Please draw the pin on which a small hydraulic cylinder hangs and swings a few degrees.

The joint is symmetrical about its middle. The cylinder's tongue is 6.2 mm thick. The two ears stand 7 mm apart, each 1.5 mm thick. All three holes are 3 mm. Tower ribs are close by, so nothing may stand out more than 4 mm beyond either ear.

At full pressure the cylinder pushes on the joint with 157 N. A cylinder has to be changeable without disturbing its neighbours. The place is exposed to rain and dirt. We need 1,500 a year.

At 3 mm the pin has little room for a screw in its end: an M2 thread would leave a wall of 0.5 mm. A groove for an E-clip costs no strength where it matters, since it lies outside the ears.

So the pin, in 303 stainless, has a 5.5 mm head, 1.2 mm thick, and a 2.3 mm groove, 0.65 mm wide, for a DIN 6799 clip. The groove starts 10.4 mm from the head where the ears measure 10, which leaves the joint 0.4 mm of end play. A 1 mm land holds the clip, and the pin ends 2 mm beyond the ear.

The shank is 2.96 mm. Its bending moment is 78.5 × (4.25 − 1.55) = 212 N·mm, or 83 MPa, which 303 bears.

The model, in CadQuery:

```python
"""Top pin."""

import cadquery as cq

LIGHT_T = 1.5
FORK_PLAY = 0.4
PIN_PLAY = 0.04
PIN_HEAD_T = 1.2
LEAD_IN = 0.3
TOP_PIN_D = 3
TOP_PIN_HEAD_D = 5.5
TOP_EAR_GAP = 7


def pin_profile(diameter, grip, head_d):
    """Half the outline of a headed pin, with z = 0 under its head; the shank is longer than the grip by the joint's end play."""
    r, end = (diameter - PIN_PLAY) / 2, -grip - FORK_PLAY
    return [(0, end), (r - LEAD_IN, end), (r, end + LEAD_IN), (r, 0), (head_d / 2, 0),
            (head_d / 2, PIN_HEAD_T - LEAD_IN), (head_d / 2 - LEAD_IN, PIN_HEAD_T), (0, PIN_HEAD_T)]


TOP_GRIP = TOP_EAR_GAP + 2 * LIGHT_T
E_CLIP_D = 2.3
E_CLIP_GROOVE_W = 0.65
TOP_PIN_PROFILE = pin_profile(TOP_PIN_D, TOP_GRIP + E_CLIP_GROOVE_W + 1, TOP_PIN_HEAD_D)

pin = cq.Workplane("XZ").polyline(TOP_PIN_PROFILE).close().revolve(360, (0, 0), (0, 1))
groove = (
    cq.Workplane("XY")
    .workplane(offset=-TOP_GRIP - FORK_PLAY)
    .circle(TOP_PIN_D)
    .circle(E_CLIP_D / 2)
    .extrude(-E_CLIP_GROOVE_W)
)

result = pin.cut(groove)
```
